A robot carries its operator's camera on a round pole, 20 mm outside with a 2 mm wall. Design the socket that stands the pole upright on the robot's hood, a 2 mm sheet backed by a 5 mm plate. Four 3 mm leads come up through a 16 mm hole in the hood, on the pole's axis, and go on inside the pole.

A branch may push the camera with 50 N from any side, 667 mm above the hood. The pole has to come out for transport or repair without lifting the socket, and must not turn in use. Rain must not get into the hood. Quantity: 50 a year.

The push makes 50 × 0.667 = 33 N m at the hood. A 54 mm flange, 7 mm thick, spreads it, with four M4 screws on a 42 mm circle that come from below. The worst-placed screw then pulls about 420 N, which M4 in aluminium carries easily. The threads run right through the flange, so the screws go in with threadlocker, which also seals them.

The pole sits 40 mm deep, twice its diameter, in a 20.1 mm bore, and stands on a ledge 10 mm above the hood. A 14 mm hole through the ledge passes the leads. The socket is 32 mm outside; its 6 mm wall has enough thread for an M5 set screw, 38 mm up, which stops the pole turning and frees it again. Sealant closes both joints.

All of it is round, so it is turned from 6061 bar, then drilled, tapped and anodised.

The model, in CadQuery:

```python
"""Mast foot."""

import cadquery as cq

LEAD_IN = 0.5
MAST_D = 20
MAST_FOOT_H = 50
MAST_PCD = 42

MAST_SEAT = 10
MAST_CLAMP_Z = 38

flange = cq.Workplane("XY").circle(54 / 2).extrude(7).faces(">Z").edges().chamfer(1)
socket = cq.Workplane("XY").circle(32 / 2).extrude(MAST_FOOT_H).faces(">Z").edges().chamfer(1)

part = (
    flange.union(socket)
    .faces(">Z")
    .workplane(origin=(0, 0, 0))
    .cboreHole(14, MAST_D + 0.1, MAST_FOOT_H - MAST_SEAT)
    .faces(">Z")
    .edges(cq.selectors.RadiusNthSelector(0))
    .chamfer(LEAD_IN)
    .faces("<Z")
    .workplane(origin=(0, 0, 0))
    .polarArray(MAST_PCD / 2, 45, 360, 4)
    .hole(4, 7)
)

clamp_hole = cq.Workplane("YZ", origin=(16, 0, MAST_CLAMP_Z)).circle(5 / 2).extrude(-10)

result = part.cut(clamp_hole)
```
